Design the cover for the outer link of a SCARA robot. x runs from the elbow axis toward the tool shaft, z up from the link frame's underside.

The frame has round ends, radius 55.3 at x = −41 and 48.3 at x = 250. It is 115 mm wide between them, 48 mm high, and leans in 2 degrees. M4 threads in its top face are at (39, ±51) and (206, ±46). Inside stand a cable gland at x = 0 with cables up to z = 220, and a 60 mm square motor at x = 127 up to 159.

Three things come through. The tool shaft at x = 250 carries a 38 mm collar that sinks to z = 102. A 22 mm panel lamp sits at x = 178. A connector panel, 101 × 69 mm, has its own bracket; its face centre is at x = 105.5, z = 223.5, sloping 9 degrees down toward the shaft.

The cover must lift straight off and survive bumps. Live wiring inside, dry air, 500 a year.

The shape is a large curved shell with wiring inside, so I mould it in flame-retardant ABS with a 2.5 mm wall. Every opening faces up and the sides lean in, 2 degrees on the skirt, 3 on the hood, 1.5 in the screw channels and 1 on the panel's plinth and the turret's neck, so a mould that opens in one direction releases it.

The skirt follows the frame with about 1.2 mm of air and reaches down to its underside. Above 63 mm the hood steps in and arches to 234.5 over the cables near the elbow, then falls toward the shaft.

Four vertical channels in the flanks let a driver reach the M4 screws from above. The heads seat at z = 51, on 3 mm of plastic that stands on the frame.

A turret round the shaft ends at 197 with a 41 mm mouth, so the 38 mm collar passes with 1.5 mm all round. The lamp gets a flat boss with a 22.4 mm hole. A plinth surrounds the panel with a small gap and ends 0.8 mm below its face, so the panel's own bracket carries the plugs' forces.

The part in build123d (millimetres):

```python
"""Cover."""

import functools
import math
from build123d import *

LINK_2 = 250
CLEAR = {3: 3.4, 4: 4.5, 5: 5.5, 6: 6.6, 8: 9, 10: 11}


def both_sides(*places):
    return [(x, side * y) for x, y in places for side in (-1, 1)]


NOSE_R, TAIL_X, TAIL_R, FLANK_R = 52, -41, 59, 2060
COVER_WALL, SKIRT_H, SKIRT_DRAFT, HOOD_INSET, HOOD_DRAFT, HOOD_R = 2.5, 63, 2, 4.7, 3, 12
COVER_CORNER, SKIRT_R = COVER_WALL / 2, 2
CROWN = [(298, 48), (293.5, 76), (276, 118), (260, 142), (248, 154.5), (223, 172.5), (195, 186), (158, 200), (108, 215.5), (58, 228),
         (23, 233.5), (-8, 234.5), (-38, 232), (-62, 220), (-79, 198), (-89, 170), (-98, 135)]
CHANNELS, CHANNEL_R, CHANNEL_DRAFT, CHANNEL_BLEND = both_sides((39, 51), (206, 46)), 12, 1.5, 3
TURRET_D, TURRET_TOP, TURRET_STEP, TURRET_LEDGE, TURRET_BLEND = 51, 197, 181, 0.8, 4
TURRET_MOUTH = 41  # lets the stop collar pass
LAMP_X, LAMP_Z, LAMP_BOSS_D, LAMP_BLEND, LAMP_D = 178, 201, 39, 4, 22
PANEL_X = 105.5
PANEL_Z = 223.5
PANEL_SLOPE = 9
PANEL_SIZE = (101, 69)
FRAME_H = 48
COVER_HEAD_Z = FRAME_H + 3
UP = (Align.CENTER, Align.CENTER, Align.MIN)
DOWN = (Align.CENTER, Align.CENTER, Align.MAX)


def tan(degrees):
    return math.tan(math.radians(degrees))


def at(places, z=0):
    return [(x, y, z) for x, y in places]


def chamfered(profile):
    """The (radius, z) corners of a turned profile given as (diameter, z) or (diameter, z, chamfer)."""
    plain = [Vector(p[0] / 2, p[1]) for p in profile]
    points = []
    for k, (p, given) in enumerate(zip(plain, profile)):
        neighbours = (plain[k - 1], plain[(k + 1) % len(plain)])
        points += [p + (n - p).normalized() * given[2] for n in neighbours] if len(given) > 2 else [p]
    return [(p.X, p.Y) for p in points]


def half_section(profile):
    return Face(Wire.make_polygon([(r, 0, z) for r, z in chamfered(profile)]))


def turned(profile):
    with BuildPart() as piece:
        revolve(half_section(profile), Axis.Z)
    return piece.part


def link_plan(inset, z):
    """The second link's outline: a circle at each end and two flat arcs between."""
    tail, nose, span = Vector(TAIL_X, 0), Vector(LINK_2, 0), LINK_2 - TAIL_X
    along = ((FLANK_R - TAIL_R) ** 2 - (FLANK_R - NOSE_R) ** 2 + span ** 2) / (2 * span)
    centre = tail + Vector(along, -math.sqrt((FLANK_R - TAIL_R) ** 2 - along ** 2))
    rear, widest, front = [centre + way.normalized() * (FLANK_R - inset) for way in (tail - centre, Vector(0, 1), nose - centre)]
    points = [rear, tail - (TAIL_R - inset, 0), *(Vector(p.X, -p.Y) for p in (rear, widest, front)), nose + (NOSE_R - inset, 0), front, widest, rear]
    arcs = [Edge.make_three_point_arc(*points[k:k + 3]) for k in (0, 2, 4, 6)]
    return Pos(0, 0, z) * Face(Wire(arcs))


def crown_outline(wall):
    """The cover seen from the side."""
    line = Edge.make_spline(CROWN)
    if wall:
        line = Edge.make_spline([line @ (k / 30) + (line % (k / 30)).rotate(Axis.Z, 90) * wall for k in range(31)])
    front, rear, base = line @ 0, line @ 1, SKIRT_H - 25
    return Plane.XZ * Face(Wire([line, *Wire.make_polygon([rear, (rear.X, base), (front.X, base), front], close=False).edges()]))


PANEL = Pos(PANEL_X, 0, PANEL_Z) * Rot(0, PANEL_SLOPE, 0)


def panel_opening(grow, z):
    with BuildSketch(Plane.XY.offset(z)) as outline:
        with Locations((PANEL_X, 0)):
            RectangleRounded(PANEL_SIZE[0] + 2 * grow, PANEL_SIZE[1] + 1 + 2 * grow, 3 + grow)
    return outline.sketch


def cover_skirt(wall):
    ledge = SKIRT_H - wall
    with BuildPart() as skirt:
        loft([link_plan(wall + z * tan(SKIRT_DRAFT), z) for z in (0, ledge)])
        fillet(skirt.edges().group_by(Axis.Z)[-1], COVER_CORNER if wall else SKIRT_R)
        if wall:  # both flanks get the same blend
            split(bisect_by=Plane.XZ)
            mirror(about=Plane.XZ)
        for x, y in CHANNELS:  # each channel's floor rises toward the middle
            side, reach = math.copysign(1, y), CHANNEL_R + wall + 1
            with BuildSketch(Plane.YZ.offset(x)):
                Polygon((y + side * 3, ledge), (y - side * reach, ledge + (reach + 3) * tan(25)), (y - side * reach, ledge), align=None)
            extrude(amount=CHANNEL_R + wall + 0.5, both=True)
        if wall:
            with Locations(*at(CHANNELS, FRAME_H)):  # bosses round the screws' wells
                Cone(6.6, 7.1, SKIRT_H - FRAME_H + 8, align=UP, mode=Mode.SUBTRACT)
    return skirt.part


def cover_hood(wall):
    """What stands on the skirt: the arched crown and the four screw channels."""
    low, high = SKIRT_H - 15, PANEL_Z + 20
    with BuildPart() as hood:
        loft([link_plan(HOOD_INSET + wall + (z - SKIRT_H) * tan(HOOD_DRAFT), z) for z in (low, high)])
        extrude(crown_outline(wall), 80, both=True, mode=Mode.INTERSECT)
        fillet([e for e in max(hood.faces(), key=lambda face: face.center().Z).edges() if e.center().Z > low + 1], HOOD_R - wall)
        channel = Solid.make_loft([Wire.make_circle(CHANNEL_R + wall + (z - SKIRT_H) * tan(CHANNEL_DRAFT), Plane.XY.offset(z)) for z in (low - 10, SKIRT_H, high)])
        with Locations(*CHANNELS):
            add(channel, mode=Mode.SUBTRACT)
        channels = [face for face in hood.faces(Select.LAST) if any(math.dist(place, (face.center().X, face.center().Y)) < 1.5 * (CHANNEL_R + wall) for place in CHANNELS)]
        fillet([e for face in channels for e in face.edges() if e.center().Z > low + 1], COVER_CORNER if wall else CHANNEL_BLEND)
        split(bisect_by=Plane.XY.offset(SKIRT_H - wall))
    return hood.part


def blend_edges(builder):
    """Where the last boss has met the hood."""
    return [e for e in builder.edges(Select.NEW) if e.geom_type not in (GeomType.CIRCLE, GeomType.LINE)]


@functools.cache
def cover_body(wall=0):
    """The cover's outside or, with its wall, the room in it."""
    hood = cover_hood(wall)
    with BuildPart() as lamp_boss:  # blended all round, and then cut down to its face
        add(hood)
        r, face = LAMP_BOSS_D / 2 - wall, LAMP_Z - wall
        with Locations((LAMP_X, 0, face)):
            Cone(r + 30 * tan(HOOD_DRAFT), r - 30 * tan(HOOD_DRAFT), 60)
        fillet(blend_edges(lamp_boss), LAMP_BLEND + wall)
        with Locations((LAMP_X, 0, face)):
            Cylinder(LAMP_BOSS_D / 2 + 2 * LAMP_BLEND, 30, align=DOWN, mode=Mode.INTERSECT)
    with BuildPart() as body:
        add(hood)
        grow, high = 0.5 + COVER_WALL - wall, PANEL_Z + 20
        loft([panel_opening(grow + (high - z) * tan(1), z) for z in (PANEL_Z - 45, high)])  # the panel's plinth
        if not wall:
            fillet(body.edges(Select.NEW), COVER_CORNER)
        split(bisect_by=Plane(PANEL * Pos(0, 0, -0.8)), keep=Keep.BOTTOM)
        d, foot, step, top = TURRET_D - 2 * wall, 100, TURRET_STEP - wall, TURRET_TOP - wall
        neck = d - 2 * TURRET_LEDGE
        with Locations((LINK_2, 0)):
            add(turned([(0, foot), (d + 2 * (step - foot) * tan(HOOD_DRAFT), foot), (d, step), (neck, step), (neck - 2 * (top - step) * tan(1), top), (0, top)]))
        fillet(blend_edges(body), TURRET_BLEND + wall)
        if wall:
            fillet(body.edges().filter_by_position(Axis.Z, top - 0.01, top + 0.01).filter_by(GeomType.CIRCLE), COVER_CORNER)
        add(lamp_boss.part)
        add(cover_skirt(wall))
    return body.part


def cover_holes():
    """Screw wells and the holes for lamp and shaft."""
    well = turned([(0, FRAME_H), (CLEAR[4], FRAME_H), (CLEAR[4] + 0.1, COVER_HEAD_Z), (8.4, COVER_HEAD_Z), (9.2, SKIRT_H + 8), (0, SKIRT_H + 8)])
    roof = [Pos(x, 0, z) * turned([(0, -COVER_WALL), (d, -COVER_WALL), (d + 0.1, 0), (0, 0)]) for x, z, d in ((LAMP_X, LAMP_Z, LAMP_D + 0.4), (LINK_2, TURRET_TOP, TURRET_MOUTH))]
    return [Pos(x, y) * well for x, y in CHANNELS] + roof


with BuildPart() as cover:
    add(cover_body())
    add(cover_holes(), mode=Mode.SUBTRACT)
    add(cover_body(COVER_WALL), mode=Mode.SUBTRACT)

result = cover.part
```
